The part joins the last gear stage of a robot's knee drive to the limb that it moves. All distances run back from the output face, on the joint's axis.

- Bearing inner ring: 60 mm bore, from 0 to 12 mm.
- The limb lies on the output face. It has six holes for M5 screws on a 40 mm circle, and three 8 mm dowel holes on a 40.8 mm circle, 2.5 mm deep.
- Three planet gears turn on needle bearings of 8 mm bore, also on the 40.8 mm circle, from 13.9 to 23.1 mm.
- A steel tube of 9 mm on the axis turns with the part and leads cables through; its liner flares at the front.
- A shim runs behind the part, from 13.5 mm.
- Peak torque: 139 N m, both ways.
- 36,000 a year.

Planets and dowels share one circle, so three 8 mm pins can do both jobs: they pass right through, carry the planets behind and stand 2 mm out in front. Each takes 139 / (3 × 0.0204) = 2.3 kN, about 12 mm from the middle of its seat. Over 13.5 mm of depth that presses the hole with some 130 MPa at its end. 7075-T6 bears this, and weighs a third of steel.

The disc is turned, and its pin holes are reamed 0.02 mm under size for a press fit. Six M5 threads lie in pairs between the pins, each 30° from the nearest one, which leaves 4 mm of metal.

A 63 mm collar behind the bearing stops its inner ring, and the limb pinches the ring from the front. The bore grips the tube with 0.03 mm of interference, and a 1.5 mm chamfer makes room for the flared liner.

CAD program (FreeCAD, mm):

```python
"""Large output carrier."""

import math
import FreeCAD as App
import Part
from FreeCAD import Vector

Z = Vector(0, 0, 1)
PRESS = 0.03  # interference on the diameter
BEARING_BOND = 0.03  # play of a bearing ring that is bonded to aluminium
CHAMFER = 0.4

# z runs from the output face to the back, and X points at the locating pin.
bearing = (60, 76, 4, 12)  # crossed rollers: bore, outside, front and back of the outer ring
module = 0.8
ring_teeth = 78
sun_teeth = 24  # of the output stage
carrier_back = 13.5
pin = (8, 25)  # planet pins of the output stage, which also dowel the next link
bolt = 5
bolt_circle = 40

PLANETS, BOLTS = 3, 6
CARRIER_COLLAR = (3, 1)  # behind the output bearing: over its bore, least thickness
TUBE_D = 9


def polar(r, angle, z=0):
    return Vector(r * math.cos(math.radians(angle)), r * math.sin(math.radians(angle)), z)


def broken(profile):
    """A closed half section of (diameter, z) corners; a third number chamfers that corner."""
    points = []
    for k, corner in enumerate(profile):
        here = Vector(corner[0] / 2, 0, corner[1])
        if len(corner) == 2:
            points.append(here)
        else:
            for p in (profile[k - 1], profile[(k + 1) % len(profile)]):
                direction = Vector(p[0] / 2, 0, p[1]) - here
                direction.normalize()
                points.append(here + direction * corner[2])
    return points


def turned(profile):
    """That half section, revolved about Z."""
    points = broken(profile)
    face = Part.Face(Part.makePolygon(points + [points[0]]))
    return face.revolve(Vector(0, 0, 0), Z, 360)


def planet_teeth():
    return (ring_teeth - sun_teeth) // 2


def orbit():
    """Radius of the planets' centres."""
    return module * (sun_teeth + planet_teeth()) / 2


def pin_places():
    return [polar(orbit(), k * 360 / PLANETS) for k in range(PLANETS)]


def bolt_places():
    return [polar(bolt_circle / 2, (k + 0.5) * 360 / BOLTS) for k in range(BOLTS)]


def collar_at():
    return min(bearing[3], carrier_back - CARRIER_COLLAR[1])


def carrier_profile():
    seat, collar = bearing[0] - BEARING_BOND, bearing[0] + CARRIER_COLLAR[0]
    return [
        (TUBE_D - PRESS, 0, 1.5),
        (seat, 0, CHAMFER),
        (seat, collar_at()),
        (collar, collar_at()),
        (collar, carrier_back),
        (TUBE_D - PRESS, carrier_back),
    ]


def carrier_cuts():
    pins = [Part.makeCylinder((pin[0] - 0.02) / 2, carrier_back, at, Z) for at in pin_places()]
    return pins + [Part.makeCylinder(bolt / 2, carrier_back, at, Z) for at in bolt_places()]


def make_output_carrier():
    return turned(carrier_profile()).cut(carrier_cuts())


result = make_output_carrier()
Part.show(result)
```
